- Visible front of a table's only drawer. One per table, 120 a year.
- Datum: the middle of the opening, at runner level. The opening is 324 mm wide and 86 mm high, between varnished mahogany legs and rails.
- Drawer sides: 12 mm thick, outer faces 161.25 mm from the middle. Each ends in three dovetails centred 15, 42 and 69 mm up: 19 mm wide at the tip, 9 mm thick, 14 mm long, with 8 degree flanks.
- Drawer bottom: 6 mm thick, its underside 8 mm up. It reaches 3.5 mm into the front.
- Two knobs with 41 mm bases, each drilled 25 mm deep for a 4 x 45 mm screw from inside.
- Pull: up to 30 N, often on one knob.
- The joints must not show from the front. Damp summers must not jam it.

I make it mahogany like the frame around it, 322.5 x 84.5 mm. That leaves 0.75 mm at each end, 0.5 mm below and 1 mm above, where the wood swells about 0.5 mm in a damp season.

At 20 mm thick, the 14 mm sockets stop 6 mm short of the face, so the dovetails stay hidden and the pull still works against their slope. The same thickness lets a 45 mm screw fill the knob's 25 mm hole.

The bottom's groove is 6.5 mm wide and 4 mm deep. It runs straight through and comes out inside the lowest sockets, where the tails cover it, so the cutter needs no stopped cut.

The knob holes are 88 mm either side of the middle, at mid-height, countersunk from inside. The front edges are eased to 1.5 mm. The piece is sawn, routed on both faces and drilled in a jig.

The model, in CadQuery:

```python
"""Drawer front. Drawn inner face up, with y the height above the runners."""

import cadquery as cq

LEG = 54
LEG_X = 189
EASE = 1.5
OPENING = 86
END_SPAN = 2 * LEG_X - LEG
DRAWER_TAIL = (19, 9, 14, 6)
TAIL_SLOPE = 8
PLAY = 0.5
DRAWER_W, FRONT_H, KNOB_X = END_SPAN - 3 * PLAY, OPENING - 3 * PLAY, 88
FRONT_Z = PLAY + FRONT_H / 2
END_T = 20
SIDE_H = 84
TAIL_PITCH = 27
BOTTOM_T = 6
GROOVE_Z, GROOVE_W, GROOVE_DEEP = 8, 6.5, 4
FRONT_TAILS = [SIDE_H / 2 + k * TAIL_PITCH for k in (-1, 0, 1)]
CLEAR_D = 4.5
SINK_D = 8


def screw_holes(body, places, clear=CLEAR_D, sink=SINK_D):
    return body.pushPoints(places).cskHole(clear, sink, 90)


def dovetail(width, thick, length, r):
    """A socket: sunk below z = 0 and centred on the wood's edge at x = 0."""
    outline = cq.Sketch().rect(2 * thick, width).vertices().fillet(r)
    return (
        cq.Workplane("XY")
        .workplane(offset=-length)
        .placeSketch(outline)
        .extrude(length, taper=TAIL_SLOPE)
    )


def cut_sockets(body, heights):
    """In both ends of a drawer's front or back, whose inner face is z = 0."""
    socket = dovetail(*DRAWER_TAIL).val()
    sockets = (
        cq.Workplane("XY")
        .pushPoints([(s * DRAWER_W / 2, y) for s in (-1, 1) for y in heights])
        .eachpoint(lambda loc: socket.moved(loc))
    )
    return body.cut(sockets)


front = (
    cq.Workplane("XY")
    .moveTo(0, FRONT_Z)
    .rect(DRAWER_W, FRONT_H)
    .extrude(-END_T)
    .faces("<Z")
    .edges()
    .fillet(EASE)
)
front = cut_sockets(front, FRONT_TAILS)
front = (
    front.moveTo(0, GROOVE_Z + BOTTOM_T / 2)
    .rect(DRAWER_W, GROOVE_W)
    .cutBlind(-GROOVE_DEEP)
)
front = screw_holes(front, [(x, FRONT_Z) for x in (-KNOB_X, KNOB_X)])

result = front
```
